For a classroom robot with a friendly look, design the hand at the end of a posable arm.
- It turns on an M3 screw at the wrist, which is the datum. The screw's head, 5.6 mm across, bears on its front; behind it lies the arm's round end, 9.2 mm across.
- It must read as a hand with four fingers and a thumb from across a table.
- Nothing may reach more than 45 mm from the wrist screw, or the robot outgrows its storage tray.
- It carries nothing, but children will turn it by the fingers, so there should be no sharp tips.
- The screw clamps it with enough friction to hold any angle.
- One shape should do for left and right. 800 are needed each year.

A silhouette is enough to read as a hand, so it is a flat piece of 3 mm MDF cut by laser, where a curved outline asks for no extra work. Turned over, it becomes the other hand.

The four fingers fan out slightly and have round tips 3.2 to 4.4 mm wide. I keep them short and stout because wood fibre this narrow snaps if a child levers on it. The longest ends 28.7 mm from the wrist screw, well inside the limit. The thumb is a curved hook with its tip rounded to 0.8 mm, and the heel of the palm has a 4 mm radius.

The 3.2 mm wrist hole sits far enough into the palm that the screw's head bears on wood all round, which the friction joint needs.

The model, in CadQuery:

```python
"""Hand."""

import cadquery as cq

SHEET = 3                                   # MDF, painted red before it is cut
M3_HOLE = 3.2
FINGERS = [((9, -9.6), 1.5, (18.6, -12.5), 1.6), ((11, -4.8), 2.1, (23.7, -6.4), 2.2),
           ((12, 0.8), 2.2, (26.5, 0.2), 2.2), ((11, 6.2), 1.9, (24.8, 6.8), 1.9)]
WRIST_CORNER, HEEL, HEEL_R = (-4.9, 8.1), (-6.2, -8.5), 4
WEBS = [(11, -9), (13, -3), (13.8, 3), (13.8, 6.3)]     # the palm's edge between the fingers
THUMB_ROOT, THUMB_BALL, THUMB_TIP, THUMB_BACK, THUMB_TIP_R = (6.8, 8.4), (9.8, 12.2), (9.5, 17.4), (2.7, 11.7), 0.8


def finger_corners(knuckle, knuckle_r, tip, tip_r):
    """Round a finger: its root on the heel's side, three points of its round tip, its root on the thumb's side."""
    root, end = cq.Vector(*knuckle), cq.Vector(*tip)
    along = (end - root).normalized()
    across = cq.Vector(-along.y, along.x)
    return root - across * knuckle_r, end - across * tip_r, end + along * tip_r, end + across * tip_r, root + across * knuckle_r


fingers = [finger_corners(*finger) for finger in FINGERS]
part = (
    cq.Workplane("XY")
    .polyline([WRIST_CORNER, HEEL, fingers[0][0], *WEBS, fingers[-1][-1], THUMB_ROOT])
    .threePointArc(THUMB_BALL, THUMB_TIP)
    .threePointArc(THUMB_BACK, WRIST_CORNER)
    .close()
    .extrude(SHEET)
)
part = part.edges("|Z").edges(cq.selectors.NearestToPointSelector((*HEEL, SHEET / 2))).fillet(HEEL_R)
part = part.edges("|Z").edges(cq.selectors.NearestToPointSelector((*THUMB_TIP, SHEET / 2))).fillet(THUMB_TIP_R)

for first, *tip, last in fingers:
    part = part.union(
        cq.Workplane("XY")
        .polyline([tip[-1], last, first, tip[0]])
        .threePointArc(tip[1], tip[2])
        .close()
        .extrude(SHEET)
    )

result = part.faces(">Z").workplane(origin=(0, 0, 0)).hole(M3_HOLE)
```
